A sensor mast stands on a robot's deck plate. This foot joins the two, and cables pass up through it.

Heights count from the plate's top.

- Plate: aluminium, 12 mm thick. It has a centring recess 31 mm in diameter and 2 mm deep, a 24 mm cable hole, and six 5.5 mm holes on a 40 mm circle, open from below for M5 x 25 screws.
- Mast: aluminium tube of 60 mm, bored to 54.5 mm for its last 10 mm, with its end at a height of 6. The joint must be permanent, tight against rain and flush outside.
- Load: 100 N m of bending at the foot, from head, pan drive and mast at three times gravity.
- One for each robot, 20 a year.

A permanent, rain-tight joint to an aluminium tube points to a weld, so the plug is 6061 like its neighbours. All its shapes are round, which makes it a turned piece.

A 60 mm flange, 6 mm thick, carries the tube's end, and the weld runs round the outside where it can be dressed flush. Above it a spigot of 54.45 mm reaches 9 mm into the tube and holds it straight during welding. The bored tube sees only 100,000 / 6,770 = 15 MPa there, low enough for metal softened by the weld.

Below, a 30.95 mm spigot centres the mast in the plate. It is 1.5 mm long, so it can't bottom in the recess. The screws reach 13 mm past the plate; the plug's height of 15 mm takes them in through threads. The worst screw carries 4 × 100 / (6 × 0.04) = 1.7 kN. The bore matches the 24 mm cable hole.

CAD program (CadQuery, mm):

```python
"""Mast plug."""

import cadquery as cq

RUN = 0.05  # a spigot is this much under its bore
LEAD = 0.5  # lead-in chamfer
DECK = 266
SKIN = 2.5
SEAL_GAP = 2
MAST_D = 60
MAST_SEAT, MAST_PLUG, MAST_FLANGE, MAST_SPIGOT, MAST_PCD = 54.5, 15, 6, 31, 40

SUBPLATE_TOP = DECK - SKIN - SEAL_GAP
MAST_FOOT = SUBPLATE_TOP


def make_mast_plug():
    """The mast's foot, welded to the tube. z counts from the floor, and the plate's top is at z = 261.5"""
    seam, top = MAST_FOOT + MAST_FLANGE, MAST_FOOT + MAST_PLUG
    bottom = MAST_FOOT - 1.5
    bore, rim = 24 / 2, MAST_D / 2
    spigot, seat = (MAST_SPIGOT - RUN) / 2, (MAST_SEAT - RUN) / 2
    return (
        cq.Workplane("XZ")
        .polyline([
            (bore, bottom + LEAD), (bore + LEAD, bottom),
            (spigot - LEAD, bottom), (spigot, bottom + LEAD),
            (spigot, MAST_FOOT),
            (rim - 0.3, MAST_FOOT), (rim, MAST_FOOT + 0.3),
            (rim, seam),
            (seat, seam),
            (seat, top - LEAD), (seat - LEAD, top),
            (bore + LEAD, top), (bore, top - LEAD),
        ])
        .close()
        .revolve(360, (0, 0), (0, 1))
        .faces(">Z")
        .workplane(origin=(0, 0, top))
        .polarArray(MAST_PCD / 2, 0, 360, 6)
        .hole(5)
    )


result = make_mast_plug()
```
